A wheeled robot with a long arm needs at least 40 kg of extra weight as low as possible, or a push will tip it. It goes under the base plate in two equal pieces, stacked. One fitter lifts each, so keep a piece under 25 kg. We build 200 robots a year, which makes 400 pieces.

The base plate's underside lies 100 mm above the floor and has four M10 threads, 20 deep, at x = ±150, y = ±70. From the centre of that pattern the room ends 137 mm forward at the front wheels, 167 mm back at the sweep of the rear wheels, and at the sides at the outer shell's jaws, which grip the base plate's edge from below: 250 mm toward -x and 262 mm toward +x. Leave 35 mm free above the floor, bolt heads included. The floor is mopped.

Weight for little money in a low space means plain steel plate. I use S235, 25 mm thick, laser-cut, drilled, and powder coated against mop water.

At 490 x 230 mm one plate weighs 0.49 x 0.23 x 0.025 x 7,850 = 22 kg. Two give 44 kg, and each stays within what one fitter may lift. The plate is long across the robot, where there is room, and short fore and aft, which leaves 22 mm to the front wheels and about 50 to the rear ones. Its ends clear the shell's jaws by 250 - 245 = 5 mm toward -x and 17 mm toward +x, so it can't grow longer.

Both plates are identical and share four 11 mm holes, so one set of M10 bolts goes through the stack into the base plate. Stacked, they take 50 mm. With 10 mm bolt heads, 40 mm remains above the floor.

The corners are rounded to 15 mm for the hands that lift the plate.

CAD program (FreeCAD, mm):

```python
"""Ballast plate."""

import FreeCAD as App
import Part
from FreeCAD import Vector

CLEAR = {2: 2.4, 3: 3.4, 4: 4.5, 5: 5.5, 6: 6.6, 8: 9, 10: 11}
BALLAST = (490, 230)
BALLAST_THICK = 25
BALLAST_BOLTS = (150, 70)


def corners(x, y, z=0):
    return [Vector(a * x, b * y, z) for a, b in ((1, 1), (-1, 1), (-1, -1), (1, -1))]


def ballast_holes():
    return [Part.makeCylinder(CLEAR[10] / 2, BALLAST_THICK, place) for place in corners(*BALLAST_BOLTS)]


length, width = BALLAST
plate = Part.makeBox(length, width, BALLAST_THICK, Vector(-length / 2, -width / 2, 0))
upright = [e for e in plate.Edges if e.BoundBox.ZLength > BALLAST_THICK / 2]
plate = plate.makeFillet(15, upright)
plate = plate.cut(ballast_holes())

result = plate
Part.show(result)
```
